- Closes a hollow web under a quadcopter's body, where an aerial may lie, and takes knocks from the ground.
- Datum: frame centre; x runs outward along the web, and z = 0 is the seating face under the body.
- Propeller rings of 41.3 mm outside radius stand at x 46.5, y ±46.5. From x 46.5 to 66 their walls run on below the seating face, down to the floor, as landing feet.
- The body has a pilot hole at x 71.3 for a 2 mm thread-forming screw, 6 mm long, with a 3.6 mm head.
- A 1.5 mm plate lies from z 0 upward, with its edge at x 34.8 in the middle, slanting out to x 36.3 beside the rings. It is fitted from below after the skid and must come off alone.
- Ribs 1.2 mm thick stand on the ring walls at x 40 and 57, in pairs with 8 mm between them for the aerial, and end 0.15 mm above the seating face.
- The floor is at z −8.
- A stone may push up with 100 N.
- 3,000 a year.

Three thousand a year and a shape with hollows call for moulding. Polycarbonate bends under a stone before it breaks.

The skid is a shallow tray 3.5 mm deep with a 1.2 mm floor and sloping sides 1.04 mm thick, waisted to pass between the rings with 0.25 mm of play. Its sides lean in by 2 mm, so it slides over edges, and 4.5 mm remain to the floor. Pushed from below, the rim meets the body's ribs after 0.15 mm and they take the load. The stress at a rib's edge comes close to yield at 100 N and has to be tested.

One screw holds the outer end through a 1.5 mm tab. At the inner end a hook, 3.8 mm wide, reaches 2 mm over the plate's upper face. The plate comes up under it and holds it up, and comes off again without touching the skid. Nothing lies below the hook, so the mould forms it without a slide.

The part in CadQuery (millimetres):

```python
"""Skid."""

import cadquery as cq

ROTOR = 46.5  # each rotor axis from the centre, in x and y
M2_CLEAR = 2.2
HEAD_D = 3.6
PLAY = 0.25
BOTTOM_T = 1.5
WALL_R = 41.3
SKID_SCREW = 71.3
SKID_H, SKID_BEVEL, SKID_WALL, SKID_ROUND = 3.5, 2, 1.2, 0.6
SKID_PLAN = [(35, -2), (39, -11), (67.5, -13.4), (71.4, -9.8), (70.4, 0), (71.4, 9.8), (67.5, 13.4), (39, 11), (35, 2)]
SKID_TAB, SKID_TAB_T = [(68, -8), (74.1, -8, 1), (73.3, 0, 30), (74.1, 8, 1), (68, 8)], 1.5
HOOK_W, HOOK_REACH, HOOK_T = 3.8, 2.2, 1.2


def prism(corners, z0, z1):
    """A prism whose corners are (x, y) or (x, y, radius)."""
    part = cq.Workplane("XY", origin=(0, 0, z0)).polyline([c[:2] for c in corners]).close().extrude(z1 - z0)
    for x, y, radius in (c for c in corners if len(c) == 3):
        part = part.edges(cq.selectors.NearestToPointSelector((x, y, (z0 + z1) / 2))).fillet(radius)
    return part


def skid_body(plan, wall=0):
    """The waisted, bevelled pad between two rings; with a wall, its shape that far inside."""
    height, bevel = SKID_H - wall, SKID_BEVEL * (SKID_H - wall) / SKID_H
    edge = WALL_R + PLAY + wall
    sections = []
    for z, inset in ((0, wall), (-height, wall + bevel)):
        wire = cq.Wire.makePolygon([cq.Vector(x, y, z) for x, y in plan], close=True)
        if inset:
            wire = wire.offset2D(-inset, "intersection")[0]
        sections.append(wire)
    body = cq.Workplane(obj=cq.Solid.makeLoft(sections, True))
    for y in (ROTOR, -ROTOR):
        ring = cq.Solid.makeCone(edge + bevel, edge, height, cq.Vector(ROTOR, y, -height))
        body = body.cut(cq.Workplane(obj=ring))
    return body


def skid_room(plan):
    return skid_body(plan, SKID_WALL).faces("<Z").edges().fillet(SKID_ROUND)


def skid_hook():
    """It reaches over the bottom plate's tip."""
    x = SKID_PLAN[0][0]
    return (
        cq.Workplane("XZ")
        .polyline([(x, 0), (x + SKID_WALL, 0), (x + SKID_WALL, BOTTOM_T + HOOK_T), (x - HOOK_REACH, BOTTOM_T + HOOK_T),
                   (x - HOOK_REACH, BOTTOM_T), (x, BOTTOM_T)])
        .close()
        .extrude(HOOK_W / 2, both=True)
    )


head = cq.Workplane("XY", origin=(SKID_SCREW, 0, -SKID_TAB_T)).circle(HEAD_D / 2 + PLAY).extrude(-SKID_H)

result = (
    skid_body(SKID_PLAN)
    .union(prism(SKID_TAB, -SKID_TAB_T, 0))
    .cut(head)
    .cut(skid_room(SKID_PLAN))
    .copyWorkplane(cq.Workplane("XY"))
    .pushPoints([(SKID_SCREW, 0)])
    .hole(M2_CLEAR)
    .union(skid_hook())
)
```
